A depth camera looks out through a window in a robot's plastic top cover, tilted 10 degrees upward. This part hangs it from the cover. Datum: the point midway between the two threads in the camera's back.

1. Camera: 75 g, 90 wide and 25 high; two M3 threads 45 apart, 6 deep, in its flat back.
2. The cover has two bosses for 3.5 mm tapping screws, 28 apart across the camera. Their level faces look down, 14.7 above the datum and 14.1 behind it.
3. The camera's lead leaves its back 36 to one side and must stay free.
4. All screws must be reachable with the cover upside down on the bench: the camera's from behind, the others from below.
5. The aim must hold while the robot drives over sills.
6. 2,000 a year, the same part for the left and right cameras.

Two flat faces at a fixed angle, one level and one tilted 10 degrees, make a single bend in sheet metal. Galvanised steel of 1.5 mm is cheap, needs no paint and is stiff for a 75 g camera; a plastic arm could creep and lose its aim.

The shelf lies flat under the cover's bosses. The other leg runs down and slightly forward against the camera's back, 100 degrees from the shelf, so the bend itself sets the upward tilt. Because that leg leans away, a driver reaches the shelf's screws from below.

It is 58 mm wide: enough to carry the 45 mm screw spacing with 6.5 mm beyond each hole's centre, and short of the lead at 36 mm from the middle. The 3.4 and 3.9 mm holes clear their screws, with a little play for centring the camera in its window. The piece is symmetrical, so one part serves both sides.

CAD program (build123d, mm):

```python
"""Camera bracket. The camera looks toward +x, and z is up.

The origin lies on the optical axis, 28.3 in front of the camera's back; the brief's datum is at (-27.9, 0, -4.9).
"""

import math
from build123d import *

CLEAR = {3: 3.4, 3.5: 3.9, 4: 4.5, 5: 5.5, 6: 6.6, 8: 8.4, 10: 10.5}
SCOOP_LEAN = 10
CAMERA_BACK = 28.3
CAMERA_HOLES = 45
CAMERA_SHELF, CAMERA_BOSS_X, CAMERA_BOSS_Y = 9, -42, 14
SHEET = 1.5


def cos(angle):
    return math.cos(math.radians(angle))


def tan(angle):
    return math.tan(math.radians(angle))


CAMERA_TILT = Rot(0, 90 - SCOOP_LEAN, 0) * Rot(0, 0, 90)  # z along the optical axis, x along the window
MID = SHEET / 2
CAMERA_LINE = [(CAMERA_BOSS_X - 8, CAMERA_SHELF), *((-(CAMERA_BACK + MID) / cos(SCOOP_LEAN) - z * tan(SCOOP_LEAN), z) for z in (CAMERA_SHELF, -14))]


def folded(line, width, thickness=SHEET):
    with BuildPart() as strip:
        with BuildSketch(Plane.XZ):
            with BuildLine():
                FilletPolyline(*line, radius=1.5 * thickness)
            trace(line_width=thickness)
        extrude(amount=width / 2, both=True)
    return strip.part


with BuildPart() as bracket:
    add(folded(CAMERA_LINE, CAMERA_HOLES + 13))
    with Locations(CAMERA_TILT * Pos(0, 0, -CAMERA_BACK)), GridLocations(CAMERA_HOLES, 0, 2, 1):
        Cylinder(CLEAR[3] / 2, 4 * SHEET, mode=Mode.SUBTRACT)
    with Locations((CAMERA_BOSS_X, 0, CAMERA_SHELF)), GridLocations(0, 2 * CAMERA_BOSS_Y, 1, 2):
        Cylinder(CLEAR[3.5] / 2, 4 * SHEET, mode=Mode.SUBTRACT)

result = bracket.part
```
